Customers hang a cable arm or a strap on the back of our sliding tray. Design the lug that takes it, usable at either rear corner.

Datum: the rear edge of the tray's side wall, on its outer face, at the lug's mid-height. The wall is 1.5 mm steel with two 3.2 mm holes, 13 mm ahead of the edge and 9 mm above and below the datum. A rear flange of the tray closes the corner, flush with the wall's edge. The arm's M8 bolt goes crosswise, 22 mm behind the edge. Its head, 5.3 mm high, may be on the outer side, and must not stand outside the wall's face, because the tray passes between the rack's posts, with 6 mm between each wall and its post for the lug's own sheet and rivet heads.

The cords pull with up to 30 N in any direction. Indoors; 4,000 a year.

The bolt's head decides the shape. A straight strip along the wall would put it outside the wall's face, so the strip steps inwards by 8.5 mm behind the tray. That leaves 7 mm for a 5.3 mm head. The step runs 1.5 mm behind the rear flange and clears it.

The material is S235, 1.5 mm thick and 34 mm high. A 30 N outward pull bends it most at the rivets, 35 mm from the bolt: 30 x 35 / ((34 - 2 x 3.2) x 1.5² / 6) = 101 MPa, under half the 235 MPa yield. The hole is 9 mm for the M8 bolt, and the tab ends 9 mm behind its centre.

The outline is symmetric about mid-height, so the same part turned over fits the other corner. It is laser cut, and both bends are made in one offset tool on the brake. It is zinc plated, since the arm's bolt would wear through paint. Two rivets hold it.

CAD program (CadQuery, mm):

```python
"""Rear tab. Right tab, from the wall's rear end; turned over it is the left one."""

import cadquery as cq

SIDES = (-1, 1)


def both_sides(*offsets):
    return sorted({side * offset for side in SIDES for offset in offsets})


SHEET = 1.5
RIVET_HOLE, EDGE_R = 3.2, 2
TAB_H = 34
TAB_L = 31
TAB_OFFSET = 8.5
TAB_HOLE, TAB_HOLE_Y = 9, 22
TAB_LEG, TAB_RIVETS = 24, [(-13, z) for z in both_sides(9)]  # leg on the wall

# Bent sheet, with an inner bend radius of one sheet thickness
tab = (
    cq.Workplane("XY")
    .moveTo(0, -TAB_LEG)
    .lineTo(SHEET, -TAB_LEG)
    .lineTo(SHEET, 0)
    .tangentArcPoint((-SHEET, 2 * SHEET), relative=False)
    .lineTo(2 * SHEET - TAB_OFFSET, 2 * SHEET)
    .tangentArcPoint((SHEET - TAB_OFFSET, 3 * SHEET), relative=False)
    .lineTo(SHEET - TAB_OFFSET, TAB_L)
    .lineTo(-TAB_OFFSET, TAB_L)
    .lineTo(-TAB_OFFSET, 3 * SHEET)
    .tangentArcPoint((2 * SHEET - TAB_OFFSET, SHEET), relative=False)
    .lineTo(-SHEET, SHEET)
    .tangentArcPoint((0, 0), relative=False)
    .close()
    .extrude(TAB_H / 2, both=True)
)
tab = tab.faces("<Y or >Y").edges("|X").fillet(EDGE_R)

holes = (
    cq.Workplane("YZ")
    .pushPoints([(TAB_HOLE_Y, 0)])
    .circle(TAB_HOLE / 2)
    .extrude(2 * TAB_OFFSET, both=True)
)
rivet_holes = (
    cq.Workplane("YZ")
    .pushPoints(TAB_RIVETS)
    .circle(RIVET_HOLE / 2)
    .extrude(2 * TAB_OFFSET, both=True)
)

result = tab.cut(holes).cut(rivet_holes)
```
